A tablet holder tilts on top of a mast between two side pieces; this is the right one. Datum: middle of the holder's VESA 75 pattern, on the tips of its bosses, y up along the screen, z away from its back.

It takes the two right-hand M4 screws at x = 37.5, y = ±37.5. The tilt axis is at y = 1.2, z = 77.9: an M6 bolt that clamps with 660 N. A friction washer, 24 mm across, covers the mast head there; its outer face is at x = 19.5. A fixed 5 mm pin stands out of the head, 18 mm straight below the axis.

The screen leans back between 15 and 40 degrees from upright and must stop hard at both ends. A push on the screen can bring 3 N m into the stop on this side. It is in plain view. We build 1,000 a year.

The screws and the tilt axis lie in planes at right angles, so the piece is an angle: laser-cut from 3.04 mm aluminium 5052-H32, which bends well.

The foot spans 91 mm and covers both screws. From there the side tapers to a round end of 26 mm radius about the tilt axis. Its inner face lies flat on the whole friction washer.

The stop is a curved slot, 5.4 mm wide at 18 mm radius, that rides on the fixed pin. Its length gives the 25 degrees of tilt, so no other part is needed. The slot's inner edge is 15.3 mm from the axis, clear of the washer's 12 mm, and 5.3 mm of metal remain outside it.

At the stop, 3 N m / 18 mm = 167 N presses on 5 × 3.04 mm, which is 11 MPa.

The model, in FreeCAD:

```python
"""Right cheek, as one faces the screen. Here z points toward the glass, against the brief's z, so the tilt axis is at z = -77.9; x points right and y up along the screen."""

import math
import FreeCAD as App
import Part
from FreeCAD import Vector

PLATE = 3.04  # thickness of the aluminium sheet
WALL = 3  # back of the tablet holder
CLEAR = {2: 2.4, 3: 3.4, 4: 4.5, 5: 5.5, 6: 6.6}  # clearance holes, by thread
TILT, TILT_RANGE = 33, (15, 40)  # from upright
SCREEN_AT = (0, -91, 995)  # middle of the glass
TABLET_T = 7.5
VESA, VESA_UP, VESA_BOSS = 75, 19, 7  # VESA 75
PIVOT_Z = 960
HEAD_FLATS = 36
STOP_R = 18
STOP_D = 5
FRICTION_T = 1.5
CHEEK_R = 26


def polar(r, degrees):
    return r * math.cos(math.radians(degrees)), r * math.sin(math.radians(degrees))


CRADLE_FLOOR = -TABLET_T
CRADLE_BACK = CRADLE_FLOOR - WALL
SCREEN = App.Placement(Vector(*SCREEN_AT), App.Rotation(Vector(1, 0, 0), 90 - TILT))
CHEEK_X = HEAD_FLATS / 2 + FRICTION_T
CHEEK_FOOT = CRADLE_BACK - VESA_BOSS
PIVOT_ON_SCREEN = SCREEN.inverse().multVec(Vector(0, 0, PIVOT_Z))
CHEEK_L = CHEEK_FOOT - PIVOT_ON_SCREEN.z
CHEEK_PIVOT = PIVOT_ON_SCREEN.y - VESA_UP

half, end = VESA / 2 + 8, math.degrees(0.2 / STOP_R)
pivot = Vector(0, CHEEK_PIVOT, -CHEEK_L)

# The sheet, bent square; the inside radius is PLATE. It runs on below the round end, which the outline trims.
bend = Vector(CHEEK_X + 2 * PLATE, -half, -2 * PLATE)
low = -CHEEK_L - CHEEK_R - PLATE


def on_bend(r, degrees):
    x, z = polar(r, degrees)
    return bend + Vector(x, 0, z)


section = Part.Wire([
    Part.LineSegment(Vector(half, -half, 0), on_bend(2 * PLATE, 90)).toShape(),
    Part.Arc(*[on_bend(2 * PLATE, a) for a in (90, 135, 180)]).toShape(),
    *Part.makePolygon([
        on_bend(2 * PLATE, 180),
        Vector(CHEEK_X, -half, low),
        Vector(CHEEK_X + PLATE, -half, low),
        on_bend(PLATE, 180),
    ]).Edges,
    Part.Arc(*[on_bend(PLATE, a) for a in (180, 135, 90)]).toShape(),
    *Part.makePolygon([on_bend(PLATE, 90), Vector(half, -half, -PLATE), Vector(half, -half, 0)]).Edges,
])
sheet = Part.Face(section).extrude(Vector(0, 2 * half, 0))


def on_cheek(r, degrees):
    return pivot + Vector(0, *polar(r, degrees))


outline = Part.Wire([
    *Part.makePolygon([
        on_cheek(CHEEK_R, 180),
        Vector(0, -half, -18),
        Vector(0, -half, 0),
        Vector(0, half, 0),
        Vector(0, half, -18),
        on_cheek(CHEEK_R, 0),
    ]).Edges,
    Part.Arc(*[on_cheek(CHEEK_R, a) for a in (0, -90, -180)]).toShape(),
])
piece = sheet.common(Part.Face(outline).extrude(Vector(VESA, 0, 0)))

pivot_hole = Part.makeCylinder(6.2 / 2, VESA, pivot, Vector(1, 0, 0))

# its ends stop the tilt
first, last = 180 + TILT_RANGE[0] + end, 180 + TILT_RANGE[1] - end
middle = (first + last) / 2
slot_r = (STOP_D + 0.4) / 2
outer, inner = STOP_R + slot_r, STOP_R - slot_r
first_tip = on_cheek(STOP_R, first) + Vector(0, *polar(slot_r, first - 90))
last_tip = on_cheek(STOP_R, last) + Vector(0, *polar(slot_r, last + 90))
track = Part.Wire([
    Part.Arc(on_cheek(outer, first), on_cheek(outer, middle), on_cheek(outer, last)).toShape(),
    Part.Arc(on_cheek(outer, last), last_tip, on_cheek(inner, last)).toShape(),
    Part.Arc(on_cheek(inner, last), on_cheek(inner, middle), on_cheek(inner, first)).toShape(),
    Part.Arc(on_cheek(inner, first), first_tip, on_cheek(outer, first)).toShape(),
])
slot = Part.Face(track).extrude(Vector(VESA, 0, 0))

screw_holes = [
    Part.makeCylinder(CLEAR[4] / 2, 3 * PLATE, Vector(VESA / 2, y, -1.5 * PLATE))
    for y in (-VESA / 2, VESA / 2)
]

for tool in [pivot_hole, slot, *screw_holes]:
    piece = piece.cut(tool)

result = piece.removeSplitter()
Part.show(result)
```
